- Upper head of a small robot: it shows the sensor's cans as eyes and carries a speaker behind the left ear.
- Datum: middle of the head's underside; x left, y back, z up, mm.
- Head base below, sharing the outer skin: 52 wide; side view R22.5 about z 20, then R32 arcs down; edges R1.8. Seam in front: a smile, z 7.5 in the middle, 11.5 at the sides; the base's floor is 2 thick.
- Two 2 mm screws from behind into the base: x ±14, z 5.5, seat y 14.
- Eyes: cans Ø16, 12.5 long, at x ±13, z 22.5, on a board 45 x 20 whose front is y −13.6. Only the board's corners are bare. Rails on the head base stand 0.15 behind the board and take a push on the eyes.
- Speaker Ø20, 4 deep, rim 1.6 wide, glued with its rim at x 23.6, axis z 23. It must be heard.
- Both ears look alike.
- Handled by children, up to 50 °C. 40 a year.

The shell is printed in ABS with its open side down, so both grilles are printed with their holes. The dome is propped from inside, the smile's edge from below. Its wall is 1 mm and keeps that round the edges: R1.8 outside, R0.8 inside.

The cans pass through 16.4 mm holes, which locate the sensor. Four small stops meet the board in its bare corners and keep it from coming forward.

Each ear has 50 holes of 1.2 mm in four rings for the sound, inside a round groove 0.9 mm deep. In a 1 mm wall that groove would leave 0.1 mm, so a ring thickens the wall behind it to x 22.8. The same ring holds the speaker: a 20.3 mm recess ends at x 23.6 for the rim, and a narrower bore leaves the cone free. Both ears get it, which keeps them alike.

The screws sit in wells at the back, with 2 mm under their heads.

The part in CadQuery (millimetres):

```python
"""Head shell."""

import math
import cadquery as cq

PLAY = 0.2  # round the sensor's cans
CLEAR = 2.3
HEAD_ROOM = 4.6
UNDER_HEAD = 2
HORN_PLAY = 0.15
WALL = 1  # of the shell and its screw wells
HEAD_W, HEAD_R, HEAD_MID, JAW_R, HEAD_EDGE = 52, 22.5, 20, 32, 1.8
HEAD_FLOOR = 2
HEAD_WALL = WALL
SMILE_LOW, SMILE_HIGH = 7.5, 11.8
EYE_PITCH = 26
EYE_Z = 22.5
CAN_D = 16
CAN_L = 12.5
RANGER_Y = -13.6
RANGER_STOP_X, RANGER_STOPS = 21, (5, 9.5)  # above and below the eyes, in the board's bare corners
EAR_Z, EAR_R, EAR_GROOVE_R, EAR_GROOVE_DEPTH = 23, 11.4, 1.7, 0.9
GRILLE_HOLE, GRILLE_RINGS = 1.2, ((1.7, 4), (3.9, 10), (6.1, 16), (8.2, 20))
SPEAKER_D = 20
SPEAKER_RIM = 1.6
SPEAKER_SEAT = 23.6
SPEAKER_RING = 22.8
HEAD_SCREW_X, HEAD_SCREW_Z, HEAD_SCREW_Y = 14, 5.5, 14


def both(size, middle=0):
    return middle - size / 2, middle + size / 2


def block(xs, ys, zs):
    """A box between three pairs of limits."""
    size = [abs(b - a) for a, b in (xs, ys, zs)]
    return cq.Workplane().box(*size).translate(tuple(sum(pair) / 2 for pair in (xs, ys, zs)))


def side_plane(x):
    return cq.Workplane("YZ", origin=(x, 0, 0))


def head_form(inset, half):
    """The head from the side: a half circle above, two flatter arcs below, run on past the underside.

    It reaches half to the left and to the right.
    """
    r, low = HEAD_R - inset, -HEAD_FLOOR
    cheek_z = HEAD_MID / 2

    def jaw(z):
        return HEAD_R - JAW_R + math.sqrt((JAW_R - inset) ** 2 - (HEAD_MID - z) ** 2)

    return (
        side_plane(-half)
        .moveTo(jaw(low), low)
        .threePointArc((jaw(cheek_z), cheek_z), (r, HEAD_MID))
        .threePointArc((0, HEAD_MID + r), (-r, HEAD_MID))
        .threePointArc((-jaw(cheek_z), cheek_z), (-jaw(low), low))
        .close()
        .extrude(2 * half)
    )


def head_skin():
    below = block(both(2 * HEAD_W), both(4 * HEAD_R), (-2 * HEAD_FLOOR, 0))
    return head_form(0, HEAD_W / 2).edges("%CIRCLE").fillet(HEAD_EDGE).cut(below)


def chin_room(gap):
    """What belongs to the head base: the floor, and the front wall up to the smile."""
    half = HEAD_W / 2 + 1
    return (
        cq.Workplane("XZ")
        .moveTo(-half, 0)
        .lineTo(half, 0)
        .lineTo(half, SMILE_HIGH + gap)
        .threePointArc((0, SMILE_LOW + gap), (-half, SMILE_HIGH + gap))
        .close()
        .extrude(JAW_R)
        .cut(head_form(HEAD_FLOOR + gap, HEAD_W))
        .union(block(both(2 * half), both(2 * JAW_R), (-1, HEAD_FLOOR)))
    )


GRILLE = [(r * math.sin(2 * math.pi * k / n), EAR_Z + r * math.cos(2 * math.pi * k / n)) for r, n in GRILLE_RINGS for k in range(n)]

inside = HEAD_W / 2 - HEAD_WALL
hollow = head_form(HEAD_WALL, inside).edges("%CIRCLE").fillet(HEAD_EDGE - HEAD_WALL)  # the wall keeps its thickness round the edges
# stops in front of the ranger's corners, rings behind the ears, and screw wells
for s in (1, -1):
    for up in (1, -1):
        hollow = hollow.cut(block(both(2, s * RANGER_STOP_X), (-HEAD_R, RANGER_Y), [EYE_Z + up * z for z in RANGER_STOPS]))
    ring = side_plane(s * SPEAKER_RING).moveTo(0, EAR_Z).circle(EAR_R + EAR_GROOVE_R).extrude(s * (inside - SPEAKER_RING))
    well = block(both(HEAD_ROOM + 2 * WALL, s * HEAD_SCREW_X), (HEAD_SCREW_Y, HEAD_R), (0, HEAD_SCREW_Z + HEAD_ROOM / 2 + WALL))
    hollow = hollow.cut(ring).cut(well)

eyes = (
    cq.Workplane("XZ", origin=(0, RANGER_Y, EYE_Z))
    .pushPoints([(-EYE_PITCH / 2, 0), (EYE_PITCH / 2, 0)])
    .circle(CAN_D / 2 + PLAY)
    .extrude(CAN_L)
)
speaker_seats = side_plane(-SPEAKER_SEAT).moveTo(0, EAR_Z).circle(SPEAKER_D / 2 + HORN_PLAY).extrude(2 * SPEAKER_SEAT)
speaker_fronts = side_plane(-inside).moveTo(0, EAR_Z).circle((SPEAKER_D - SPEAKER_RIM) / 2).extrude(2 * inside)

groove_x = HEAD_W / 2 + EAR_GROOVE_R - EAR_GROOVE_DEPTH
ear_grooves = (
    cq.Workplane("XY", origin=(0, 0, EAR_Z))
    .pushPoints([(-groove_x, EAR_R), (groove_x, EAR_R)])
    .circle(EAR_GROOVE_R)
    .revolve(360, (0, 0, 0), (1, 0, 0))
)

screws = [(-HEAD_SCREW_X, HEAD_SCREW_Z), (HEAD_SCREW_X, HEAD_SCREW_Z)]
screw_holes = cq.Workplane("XZ", origin=(0, HEAD_SCREW_Y, 0)).pushPoints(screws).circle(CLEAR / 2).extrude(-UNDER_HEAD)
screw_heads = (
    cq.Workplane("XZ", origin=(0, HEAD_SCREW_Y + UNDER_HEAD, 0))
    .pushPoints(screws)
    .circle(HEAD_ROOM / 2)
    .extrude(-HEAD_R)
)
grille = side_plane(-HEAD_W).pushPoints(GRILLE).circle(GRILLE_HOLE / 2).extrude(2 * HEAD_W)

result = (
    head_skin()
    .cut(hollow)
    .cut(chin_room(HORN_PLAY))
    .cut(eyes)
    .cut(speaker_seats)
    .cut(speaker_fronts)
    .cut(ear_grooves)
    .cut(screw_holes)
    .cut(screw_heads)
    .cut(grille)
)
```
